This deck carries the mast and motor electronics of a serving robot; one per robot, 600 a year. Datum: the mast's axis, x to the side, y to the rear, in mm.

- **Below:** four posts, tapped M6, at (±92, −123) and (±112, 80).
- **Above:** four posts, tapped M6, at (±115, ±105).
- **Mast foot:** 88 square, tapped M8 at (±31, ±31).
- **Two driver boards:** 56 x 100, middles at (±128, 0), on M3 studs 46 x 90 apart.
- **A rail:** M4 screws at (±35, 95).
- **A battery connector:** M3 screws at (62.5, 104) and (81.5, 104).

Motor cables come up on both sides between the foot and the boards; their plugs measure 28 over the corners. The skirt leaves at least 200 to each side and 160 to front and rear.

The mast brings in 25 N m forwards all day, and up to 70 N m sideways when somebody pushes the robot.

Everything bolts to one level, so a flat plate does it: 4.76 mm 6061, laser-cut, with the threads drilled and tapped in a jig, then anodised.

The sideways push is the plate's worst load. The lower posts stand about 204 mm apart, so 70 N m loads each side with 343 N and bends the middle with 35 N m. Through the foot's screw holes 254 mm of plate remain, or 959 mm³, which gives about 36 MPa if the full depth carries. The thickness also leaves several turns for the M3 and M4 threads.

The outline, 345 x 272 mm with 15 mm corners, covers the driver boards (156 mm out) and the front posts (129 mm).

Two 40 mm holes at 74 mm left and right take rubber grommets with a 32 mm bore, so a finished cable passes with its plug on. They fit between the foot, which ends at 44 mm, and the boards, which begin at 100 mm.

The model, in build123d:

```python
"""Lower deck."""

from build123d import *

DECK = 4.76
M6 = 6.6
M8 = 9
LOWER_DECK = (345, 272)
UPPER_POST_PITCH = (230, 210)
DECK_R = 15
FRONT_POST, REAR_POST = (92, -123), (112, 80)
LOWER_POST_AT = [(s * x, y) for x, y in (FRONT_POST, REAR_POST) for s in (1, -1)]
GROMMET_D = 40
GROMMET_X = 74
FOOT_PITCH = 62
DRIVER_PITCH = (46, 90)
DRIVER_X = 128
PACK_PLUG_AT = (72, 104)
PACK_PLUG_PITCH = 19
RAIL_Y = 95
RAIL_PITCH = 70


def grid(pitch, at=(0, 0)):
    return [(at[0] + i * pitch[0] / 2, at[1] + j * pitch[1] / 2) for i in (-1, 1) for j in (-1, 1)]


def both_sides(points):
    """The places on the left, then the same on the right."""
    return [(s * x, y) for s in (1, -1) for x, y in points]


def holes(places, d):
    with Locations(*places):
        Hole(d / 2)


GROMMET_AT = [(s * GROMMET_X, 0) for s in (1, -1)]
DRIVER_SCREW_AT = both_sides(grid(DRIVER_PITCH, (DRIVER_X, 0)))
RAIL_SCREW_AT = [(s * RAIL_PITCH / 2, RAIL_Y) for s in (-1, 1)]
PACK_PLUG_SCREW_AT = [(PACK_PLUG_AT[0] + s * PACK_PLUG_PITCH / 2, PACK_PLUG_AT[1]) for s in (-1, 1)]
LOWER_DECK_TAPS = {3: DRIVER_SCREW_AT + PACK_PLUG_SCREW_AT, 4: RAIL_SCREW_AT}

with BuildPart() as deck:
    with BuildSketch():
        RectangleRounded(*LOWER_DECK, DECK_R)
    extrude(amount=DECK)
    holes(LOWER_POST_AT + grid(UPPER_POST_PITCH), M6)
    holes(grid((FOOT_PITCH, FOOT_PITCH)), M8)
    holes(GROMMET_AT, GROMMET_D)
    for d, places in LOWER_DECK_TAPS.items():
        holes(places, d)

result = deck.part
```
